This gear turns the driven axle of a solar toy car, a plain 2 mm steel rod, at 4.5 to 1 from an 8-tooth pinion: module 0.5, 20 degrees, shifted outward by 0.4 module, tips 5.2 mm and roots 2.9 mm across, axes 10.89 to 11.04 mm apart. Along the rod from the gear's middle plane, the pinion's teeth reach from -3.0 to +2.5 mm, a 2.7 mm slot is centred on 0, and a fork with a 2.5 mm gap stands at +4.65 mm to back the gear while a child pushes the rod through with at most 30 N; the axle then floats 0.4 mm either way. It carries 0.2 mN m, must stay within 10 mm of the axis to clear the floor, and is needed 200,000 times a year.

A ratio of 4.5 on 8 teeth means 36. The profile is shifted inward by 0.4 module to balance the pinion, which makes the gear 18.6 mm across, inside the 10 mm radius. The teeth are thinned by 0.15 mm, so they keep backlash at the closest centre distance.

The load on a tooth is only 0.2 / 9 = 0.02 N, so the slot sets the width: 1.5 mm leaves 0.2 mm at each wall after the float. A 4.5 mm hub brings the length to 5 mm. It ends at +4.25 mm and meets the fork when the axle is fully over.

Acetal runs dry against its mate. The bore is 2.05 mm, with three crush ribs on 1.92 mm in the plane of the teeth, for an estimated push of 25 N. The rod enters at the chamfered plain face. Teeth, hub and bore are moulded in one half so that they run true, and three gates in a ring feed the plain face.

The part in build123d (millimetres):

```python
"""Spur gear. The plain face lies on z = 0, the hub points to +z."""

from math import acos, cos, pi, radians, sin, tan
from build123d import *

DRAFT = 1  # of moulded walls, degrees; teeth and bores have none
LEAD_IN = 0.3  # chamfer of bores and rod ends
ON_BASE = (Align.CENTER, Align.CENTER, Align.MIN)
HUB_BORE = 2.05  # wheels and gear slide on the plain rod, and only the crush ribs in their bores grip it
GRIP_D = 1.92  # over the ribs' crests: 0.08 tight
CRUSH_RIBS = 3
CRUSH_ARC = 15  # degrees of the bore that a rib takes up: so narrow that it yields and the hub is hardly stretched
CRUSH_RAMP = 0.5  # a rib's lead-in
MODULE = 0.5
PRESSURE_ANGLE = 20
GEAR_TEETH = 36
SHIFT = 0.4  # outward on the pinion and inward on the gear, against undercut
GEAR_THINNING = 0.15  # with the pinion's 0.05, leaves 0.1 of backlash at the closest centre distance
GEAR_DEDENDUM = 1.25  # modules
GEAR_D = MODULE * (GEAR_TEETH + 2 - 2 * SHIFT)
ROOT_FILLET = 0.3 * MODULE
GEAR_T = 1.5
GEAR_HUB_D = 4.5
GEAR_HUB_ROOT = 0.4
GEAR_L = 5  # over the hub
GEAR_GRIP_L = 1.8  # of the crush ribs, in the plane of the teeth: the rod goes through with about 25 N


def downward(z):
    """A sketch plane at z from which features grow toward -z."""
    return Plane((0, 0, z), x_dir=(1, 0, 0), z_dir=(0, 0, -1))


def ribbed_bore(d, depth, grip_d, rib_l):
    """The room of a bore that runs from its chamfered mouth on z = 0 to +z, with crush ribs at its far end."""
    with BuildPart() as bore:
        Cylinder(d / 2, depth, align=ON_BASE)
        with BuildPart(mode=Mode.PRIVATE) as rib:
            with BuildSketch(Plane.XZ):
                Polygon((d / 2, depth - rib_l - CRUSH_RAMP), (d, depth), (grip_d / 2, depth), (grip_d / 2, depth - rib_l), align=None)
            revolve(axis=Axis.Z, revolution_arc=CRUSH_ARC)
        with PolarLocations(0, CRUSH_RIBS):
            add(rib.part, mode=Mode.SUBTRACT)
        Cone(d / 2 + LEAD_IN, d / 2, LEAD_IN, align=ON_BASE)
    return bore.part


def spur_outline(teeth, shift, tip_d, dedendum, thinning):
    """Involute teeth, the first on +x; below the base circle the flanks run straight to the root."""
    pitch_r = MODULE * teeth / 2
    base_r = pitch_r * cos(radians(PRESSURE_ANGLE))
    root_r = pitch_r - MODULE * (dedendum - shift)
    tip_r = tip_d / 2
    thickness = MODULE * (pi / 2 + 2 * shift * tan(radians(PRESSURE_ANGLE))) - thinning

    def involute(r):
        angle = acos(min(base_r / r, 1))
        return tan(angle) - angle

    def flank(r, middle, side):
        angle = middle + side * (thickness / (2 * pitch_r) + involute(pitch_r) - involute(r))
        return r * cos(angle), r * sin(angle)

    radii = [base_r + (tip_r - base_r) * f for f in (0, 0.15, 0.4, 0.7, 1)]
    step = 2 * pi / teeth
    with BuildSketch() as outline:
        with BuildLine():
            for middle in (k * step for k in range(teeth)):
                for side in (-1, 1):
                    Line(flank(root_r, middle, side), flank(base_r, middle, side))
                    Spline(*[flank(r, middle, side) for r in radii])
                RadiusArc(flank(tip_r, middle, -1), flank(tip_r, middle, 1), -tip_r)
                RadiusArc(flank(root_r, middle, 1), flank(root_r, middle + step, -1), -root_r)
        make_face()
        fillet([corner for corner in outline.vertices() if Vector(corner).length < (root_r + base_r) / 2], ROOT_FILLET)
    return outline.sketch


teeth = spur_outline(GEAR_TEETH, -SHIFT, GEAR_D, GEAR_DEDENDUM, GEAR_THINNING)
bore = ribbed_bore(HUB_BORE, GEAR_L, GRIP_D, GEAR_GRIP_L)
with BuildPart() as gear:
    extrude(teeth, amount=GEAR_T, dir=(0, 0, 1))
    with BuildSketch(Plane.XY.offset(GEAR_T)):
        Circle(GEAR_HUB_D / 2)
    extrude(amount=GEAR_L - GEAR_T, taper=DRAFT)
    web = gear.faces().filter_by(Plane.XY).sort_by(Axis.Z)[1]
    fillet(web.inner_wires()[0].edges(), GEAR_HUB_ROOT)
    with Locations(downward(GEAR_L)):
        add(bore, mode=Mode.SUBTRACT)
    # The rod enters at the plain face
    Cone(HUB_BORE / 2 + LEAD_IN, 0, HUB_BORE / 2 + LEAD_IN, align=ON_BASE, mode=Mode.SUBTRACT)

result = gear.part
```
